Folding two-link arms carry the cables to the sliding parts of a rack console. This part is the fixed end of an arm: it holds the last link's pivot in front of an upright 1 mm steel wall. Measure heights from the link's face on the bracket's side, away from the bracket.

- The pivot is an M4 thread, upright, 13 mm in front of the wall. A 0.8 mm washer lies between link and bracket.
- The link is 14 mm wide with a round end. From 15 mm off the pivot it has a flange 9 mm high; the pivot's nut ends at 7.3 mm.
- The wall has two M3 threads 14 mm apart, centred on the pivot, at 12.7 mm. Screws go in from the front, over the link.
- The link swings through up to about 61 degrees under a few newtons.
- One arm stands and one hangs upside down, on the other side of the console's height; a single design should serve both. 4,000 a year.

The pivot is upright and the wall is too, so an angle joins them: a foot under the link and a flange against the wall. With only a few newtons to carry, 1.5 mm DC01 steel is ample. It is laser cut, bent once, tumbled and powder coated.

The foot has a 4 mm hole for a clinched M4 stud, which needs no weld and no spanner behind it. Its front corners are rounded to 6 mm.

The flange is 20 mm high, so that the screws can sit above the link. Their heads' lower edges come at about 9.9 mm, just over the link's 9 mm flange, and a key passes straight over the arm. The flange's inner face is 11.5 mm from the pivot, and the link's round end needs 7.

The bracket is 24 mm wide and symmetrical about its pivot, so the same piece works upside down.

CAD program (CadQuery, mm):

```python
"""Arm bracket. The origin is on the pivot's axis at the foot's underside, 2.3 mm (foot and washer) below the face that the brief measures heights from."""

import cadquery as cq

LINK_T = 1.5
CLEAR = {3: 3.4, 4: 4.5}                          # clearance holes
STUD_D = 4
ARM_YS = (467, 523)
LINK_W = 14
ARM_HOLES = ((-7, 15), (7, 15))
BOX_Y = 536

# The fixed end of a cable arm
wall = BOX_Y - ARM_YS[1]
bracket = (
    cq.Workplane("YZ")
    .polyline([
        (-LINK_W / 2, 0),
        (wall, 0),
        (wall, 20),
        (wall - LINK_T, 20),
        (wall - LINK_T, LINK_T),
        (-LINK_W / 2, LINK_T),
    ])
    .close()
    .extrude(12, both=True)
)

# Outside and inside of the bend
bracket = bracket.edges(cq.NearestToPointSelector((0, wall, 0))).fillet(2 * LINK_T)
bracket = bracket.edges(cq.NearestToPointSelector((0, wall - LINK_T, LINK_T))).fillet(LINK_T)

# Rounded corners
bracket = bracket.edges("|Z").edges("<Y").fillet(6)
bracket = bracket.edges("|Y").edges(">Z").fillet(2)

# Stud hole and wall holes
bracket = bracket.faces("<Z").workplane(origin=(0, 0, 0)).hole(STUD_D)
bracket = (
    bracket.faces(">Y")
    .workplane(origin=(0, wall, 0))
    .pushPoints(ARM_HOLES)
    .hole(CLEAR[3])
)

result = bracket
```
